- Upright shaft that carries torque from a gearmotor under a deck to a crank above a printer's bed. The crank sweeps finished prints away.
- Datum: deck's top, z = 0.
- Below: gearbox shaft 10 in diameter, ending at z = 12, with a 3 mm key from z = -5.5 to 11.5 whose top is 6.2 from the axis. The deck's hole is 25 across.
- Above: ball bearing 12 × 24 × 6 with its underside at z = 79. The bearing is held from above.
- Crank: aluminium, 6.35 thick, underside at z = 89.5. It must be driven without relying on friction and come off upward.
- A 3 mm pin at z = 3, 153.5° anticlockwise from the crank as seen from above, trips two switches; its tip is 19 from the axis.
- 15 N·m in both directions, over 103°.
- Quantity: 4 a year.

The smallest section sets the material. The crank sits above a 12 mm bearing, so a square drive there can be only 8.7 across. At 15 N·m its shear stress is about 15,000 / (0.208 × 8.7³) = 110 MPa, slightly more with the tapped hole in it. 42CrMo4 bears that easily.

I turn the shaft from 19.05 bright bar and leave most of its length at bar size. That leaves a 4.5 wall round the 10 mm socket, enough for the keyway, an M4 set screw and the pressed-in switch pin. The slotting tool runs out into a 5 mm cross hole at the keyway's end.

A shoulder 15 across meets only the bearing's inner ring. The journal is 12.01, a light press fit.

The square tang is 6.1 high, 0.25 less than the crank's thickness, so a washer and an M4 screw in the shaft's end clamp the crank and not the tang.

CAD program (FreeCAD, mm):

```python
"""Scraper shaft."""

import FreeCAD as App
import Part
from FreeCAD import Vector

lead_in = 0.5
bar_w = 25
deck_z = 1080
tower_l = 713
side_angles = (270, 30, 150)
bar_z = (deck_z + bar_w / 2, 1135.5, deck_z + tower_l - bar_w / 2)
shim_t = 0.5
mount_z = bar_z[1] + bar_w / 2
parked, scraper_swing = 48, 103
bracket_t = 19.05
bracket_lip = 2
bracket_top = mount_z + bracket_t
carrier_top, flange_t = bracket_top + 1, 1
link_z = carrier_top + shim_t + flange_t
shaft_bearing = (12, 24, 6)
shaft_d, shaft_z, shaft_socket, shoulder_d, shoulder_l, tang_w, tang_h = 19.05, deck_z - 6, 20, 15, 3, 8.8, 6.1
cross_pin_z = deck_z + 3
cross_pin_bore = 2.98
shaft_screw_z = deck_z + 9
journal_d, tang_d, tang_r, tang_play = shaft_bearing[0] + 0.01, 11.6, 1.2, 0.1
shaft_bearing_z = bracket_top - bracket_lip - shaft_bearing[2]
gear_shaft_d = 10
key_w = 3
keyway_top = 6.4
keyway_l = 15
keyway_relief_d = 5
X, Y, Z = Vector(1, 0, 0), Vector(0, 1, 0), Vector(0, 0, 1)


def turned(*points):
    """A section of (radius, z) points, revolved about z."""
    corners = [Vector(r, 0, z) for r, z in points]
    section = Part.Face(Part.makePolygon(corners + corners[:1]))
    return section.revolve(Vector(0, 0, 0), Z, 360)


def side_hole(d, z, way):
    """A hole through the shaft's wall, from its axis out the given way."""
    return Part.makeCylinder(d / 2, shaft_d, Vector(0, 0, z), way)


pin_angle = parked - scraper_swing / 2
shaft_shoulder, shaft_top, tang_thread_l = shaft_bearing_z - shaft_z, link_z + tang_h - shaft_z, 12
cross_pin_way = App.Rotation(Z, side_angles[2] - pin_angle).multVec(X)
keyway_w = key_w + 0.02


def make_scraper_shaft():
    """Keyed on the gearbox's shaft; its square tang drives the crank. The pin in its wall only trips the switches.
    Drawn from its foot, which lies 6 below the deck's top, with the crank along x."""
    root, neck = shaft_top - tang_h, shaft_shoulder - shoulder_l
    shaft = turned((0, 0), (shaft_d / 2 - lead_in, 0), (shaft_d / 2, lead_in), (shaft_d / 2, neck), (shoulder_d / 2, neck), (shoulder_d / 2, shaft_shoulder), (journal_d / 2, shaft_shoulder), (journal_d / 2, root - 0.2), (tang_d / 2, root), (0, root))
    w = tang_w - tang_play
    tang = Part.makeBox(w, w, tang_h, Vector(-w / 2, -w / 2, root))
    tang = tang.makeFillet(tang_r, [e for e in tang.Edges if e.BoundBox.ZLength > tang_h / 2])
    shaft = shaft.fuse(tang).removeSplitter()
    for tool in (
        Part.makeCylinder(gear_shaft_d / 2, shaft_socket),
        Part.makeBox(keyway_top, keyway_w, keyway_l, Vector(0, -keyway_w / 2, 0)),
        side_hole(keyway_relief_d, keyway_l + 1.5, X),  # the slotting tool runs out in it
        Part.makeCylinder(4 / 2, tang_thread_l, Vector(0, 0, shaft_top - tang_thread_l)),
        side_hole(4, shaft_screw_z - shaft_z, Y),
        side_hole(cross_pin_bore, cross_pin_z - shaft_z, cross_pin_way),
    ):
        shaft = shaft.cut(tool)
    return shaft.removeSplitter()


result = make_scraper_shaft()
Part.show(result)
```
